Each electrode arm of our moth robot hangs from a lockable ball joint under the end of a sheet-metal beam. This is the joint's housing; six a year.

Datum: ball centre, x outboard, z up.
- Ball 8 mm, its 3 mm stem pointing outboard. It must tilt 20° every way. The arm's clamp can come in to x = 8.3.
- Beam underside at z = 16.5, ending at x = 0, with 2.4 mm holes at x = -13 and -7.5, y = 0. The beam's front lip blends into the underside from 3 mm forward of the holes.
- Locking screw M9 × 0.75 from inboard, its cupped tip at x = -3.6. Its 16 mm knob lies between x = -11.1 and -15.1, and fingers must reach round it.

The arm's weight gives up to 0.04 N m about the ball, and turning its knobs adds 0.02 N m. The ball must come free when the screw is eased.

The ball has to hold 0.06 N m and still let go. A narrow taper would grip by itself, so the seat is a cone of 30° half angle. With 0.3 N m on the screw, the thrust is about 0.3 / (0.2 × 0.009) = 167 N. The cone doubles that to 333 N, and at a friction of 0.15 on a 3.5 mm radius the cone alone holds 0.17 N m. The screw's cup adds to that.

The body is milled from 6061 aluminium. The barrel is 12 mm across, from x = -8.5 to 3.5. The ball enters through the thread, and its stem leaves by a 6.5 mm throat that allows 24° of tilt. The thread is cut to x = -1.2, well past the screw's tip.

An arm 4.5 mm thick reaches inboard under the beam, with two M2 threads for studs. It is 6 mm wide, to stay off the lip's bend, and clears the knob by 4 mm. No finger fits in there, so the knob is gripped at its front and rear, which stay open. The outboard end of the hanger is forked.

CAD program (CadQuery, mm):

```python
"""Ball socket."""

from math import radians, sin, tan
import cadquery as cq

EDGE = 0.3
THICK = 1.5
DECK_TOP = 89.5
DECK_Z = DECK_TOP - THICK
BALL_AT = 60, 30, 71.5
BALL_D, SOCKET_D, SOCKET_X = 8, 12, (-8.5, 3.5)
SEAT_ANGLE, SEAT_THROAT = 30, 6.5  # half the angle of the ball's cone, too wide to lock itself; it holds 0.25 N m with 0.3 N m on the screw, and eases with it
LOCK_THREAD = 9
FINE_PITCH = 0.75
LOCK_TAP_X = -1.2
HANGER_WIDE, HANGER_X, HANGER_ARM, HANGER_ARM_X, STUD_X = 6, -3, 4.5, -16, (-13, -7.5)
FORK_WIDE, FORK_DEEP = 3, 4
HANGER_TOP = DECK_Z - BALL_AT[2]

SEAT_APEX = BALL_D / 2 / sin(radians(SEAT_ANGLE))  # of the cone that touches the ball; its mouth is as wide as the ball
SEAT_X = SEAT_APEX - BALL_D / 2 / tan(radians(SEAT_ANGLE))
THROAT_X = SEAT_APEX - SEAT_THROAT / 2 / tan(radians(SEAT_ANGLE))

inner, outer = SOCKET_X

hanger = (
    cq.Workplane("YZ", origin=(HANGER_X, 0, 0))
    .circle(SOCKET_D / 2)
    .extrude(outer - HANGER_X)
    .union(
        cq.Workplane("YZ", origin=(HANGER_X, 0, 0))
        .center(0, HANGER_TOP / 2)
        .rect(HANGER_WIDE, HANGER_TOP)
        .extrude(outer - HANGER_X)
    )
    .edges("|X")
    .edges(cq.selectors.BoxSelector((HANGER_X, -SOCKET_D, 1), (outer, SOCKET_D, SOCKET_D / 2)))
    .fillet(3)
)

arm = cq.Workplane("XY", origin=(HANGER_ARM_X, 0, HANGER_TOP - HANGER_ARM)).box(
    HANGER_X - HANGER_ARM_X, HANGER_WIDE, HANGER_ARM, centered=(False, True, False)
)

fork = (
    cq.Workplane("YZ")
    .center(0, HANGER_TOP)
    .slot2D(2 * FORK_DEEP, FORK_WIDE, 90)
    .extrude(outer)
)

# lock screw's thread, the ball's seat and its throat, from inner to outer
bore = (
    cq.Workplane("XY")
    .polyline([
        (inner, 0),
        (inner, LOCK_THREAD / 2),
        (LOCK_TAP_X, LOCK_THREAD / 2),
        (LOCK_TAP_X, (LOCK_THREAD - FINE_PITCH) / 2),
        (SEAT_X, (LOCK_THREAD - FINE_PITCH) / 2),
        (SEAT_X, BALL_D / 2),
        (THROAT_X, SEAT_THROAT / 2),
        (outer - EDGE, SEAT_THROAT / 2),
        (outer, SEAT_THROAT / 2 + EDGE),
        (outer, 0),
    ])
    .close()
    .revolve(360, (0, 0, 0), (1, 0, 0))
)

studs = (
    cq.Workplane("XY", origin=(0, 0, HANGER_TOP - HANGER_ARM))
    .pushPoints([(x, 0) for x in STUD_X])
    .circle(1)
    .extrude(HANGER_ARM)
)

result = (
    cq.Workplane("YZ", origin=(inner, 0, 0))
    .circle(SOCKET_D / 2)
    .extrude(outer - inner)
    .union(hanger)
    .union(arm)
    .cut(fork)
    .cut(bore)
    .cut(studs)
)
```
